In a servo's gear train this pinion drives the output gear and turns with a wheel, 2.1 mm wide and hardened, that brings it up to 1.3 N m at stall. It runs at 280 rpm on a fixed, hardened 2 mm pin, in grease, and stands on a bronze shim at height 0. The output gear has 31 teeth of module 0.5 at 25°, shifted by −0.5, lies 10.5 from the pin and spans 0.15 to 3.75; the wheel sits from 4.0 to 6.1, and a fixed bush at 6.2 limits the end play. Plan for 5,000 a year.

The centre distance leaves 2 × 10.5 / 0.5 − 31 = 11 teeth. So few teeth are thin at the root, so they are shifted out by half a module. Their addendum is shortened to 0.8 module, which keeps some land on the hardened tips.

The pinion is turned and reamed from 16MnCr5, hobbed, and case-hardened on its running teeth. The bore of 2.03 leaves 1.36 mm of metal under the tooth roots.

It is 6.1 long, which leaves 0.1 mm of end play. The last 2.1 mm are a stub: the same teeth, turned down to the 5.5 pitch circle, with a tapered lead-in. They press into a toothed hole in the wheel, so torque passes through flanks and not through friction alone. The stub stays unhardened and can bed into the hard wheel. The other 4 mm of teeth cover the output gear's full width.

The part in CadQuery (millimetres):

```python
"""Third pinion, drawn upside down: z = 0 is the end of its stub, which lies at height 6.1 in the gear train."""

from math import acos, cos, degrees, hypot, pi, radians, sin, tan
import cadquery as cq

UPPER_JOINT_Z = 18.1
SPIGOT_H = 0.9
SHIFT, PINION_ADDENDUM = 0.5, 0.8


class Gear:
    def __init__(self, module, teeth, shift, addendum, angle, thinning):
        self.module = module
        self.teeth = teeth
        self.shift = shift
        self.addendum = addendum
        self.angle = angle
        self.thinning = thinning

    @property
    def pitch_d(self):
        return self.module * self.teeth

    @property
    def tip_d(self):
        return self.pitch_d + 2 * self.module * (self.addendum + self.shift)

    @property
    def root_d(self):
        return self.pitch_d - 2 * self.module * (1.25 - self.shift)


PINION_3 = Gear(0.5, 11, SHIFT, PINION_ADDENDUM, angle=25, thinning=0.01)
WHEEL_3_W = 2.1
OUTPUT_W = 3.6
GAP = 0.15
END_PLAY = 0.1
STUB_LEAD = 0.8
BORE_CHAMFER = 0.1
OUTPUT_Z = UPPER_JOINT_Z + SPIGOT_H + GAP
PINION_3_Z = OUTPUT_Z - GAP
WHEEL_3_Z = OUTPUT_Z + OUTPUT_W + END_PLAY + GAP
TRAIN_TOP_Z = WHEEL_3_Z + WHEEL_3_W
PINION_3_L = TRAIN_TOP_Z - PINION_3_Z
CENTRE_PIN_D = 2
PINION_PLAY = 0.03


def polar(r, angle):
    return r * cos(radians(angle)), r * sin(radians(angle))


def gear_outline(gear):
    """Involute teeth, one of them centred on +x."""
    angle, pitch_r = radians(gear.angle), gear.pitch_d / 2
    base_r, tip_r, root_r = pitch_r * cos(angle), gear.tip_d / 2, gear.root_d / 2
    thickness = gear.module * (pi / 2 + 2 * gear.shift * tan(angle)) - gear.thinning
    roll = max(pitch_r * sin(angle) - gear.module * (1 - gear.shift) / sin(angle), 0)
    form_r = hypot(base_r, roll)

    def half_tooth(r):
        slant = acos(min(base_r / r, 1))
        return degrees(thickness / gear.pitch_d + tan(angle) - angle - tan(slant) + slant)

    step = 360 / gear.teeth
    flank = [(r, half_tooth(r)) for r in (form_r + (tip_r - form_r) * f for f in (0, 0.15, 0.4, 0.7, 1))]
    foot = flank[0][1] + degrees((form_r - root_r) * tan(angle) / root_r)
    plan = cq.Workplane("XY").moveTo(*polar(root_r, -foot))
    for middle in (k * step for k in range(gear.teeth)):
        rising = [polar(r, middle - half) for r, half in flank]
        falling = [polar(r, middle + half) for r, half in reversed(flank)]
        plan = (
            plan.lineTo(*rising[0])
            .spline(rising[1:], includeCurrent=True)
            .threePointArc(polar(tip_r, middle), falling[0])
            .spline(falling[1:], includeCurrent=True)
            .lineTo(*polar(root_r, middle + foot))
            .threePointArc(polar(root_r, middle + step / 2), polar(root_r, middle + step - foot))
        )
    return plan.close()


gear = PINION_3
length = PINION_3_L
stub_l = WHEEL_3_W
pin_d = CENTRE_PIN_D

stub_r, lead, bore_d = gear.pitch_d / 2, STUB_LEAD * gear.module, pin_d + PINION_PLAY

around_stub = (
    cq.Workplane("XZ")
    .polyline([(stub_r - lead, 0), (gear.tip_d, 0), (gear.tip_d, stub_l), (stub_r, stub_l), (stub_r, lead)])
    .close()
    .revolve(360, (0, 0, 0), (0, 1, 0))
)

result = (
    gear_outline(gear)
    .extrude(length)
    .cut(around_stub)
    .faces(">Z")
    .workplane(origin=(0, 0, 0))
    .hole(bore_d)
    # the bore's two rims are the smallest circles
    .edges(cq.selectors.RadiusNthSelector(0))
    .chamfer(BORE_CHAMFER)
)
```
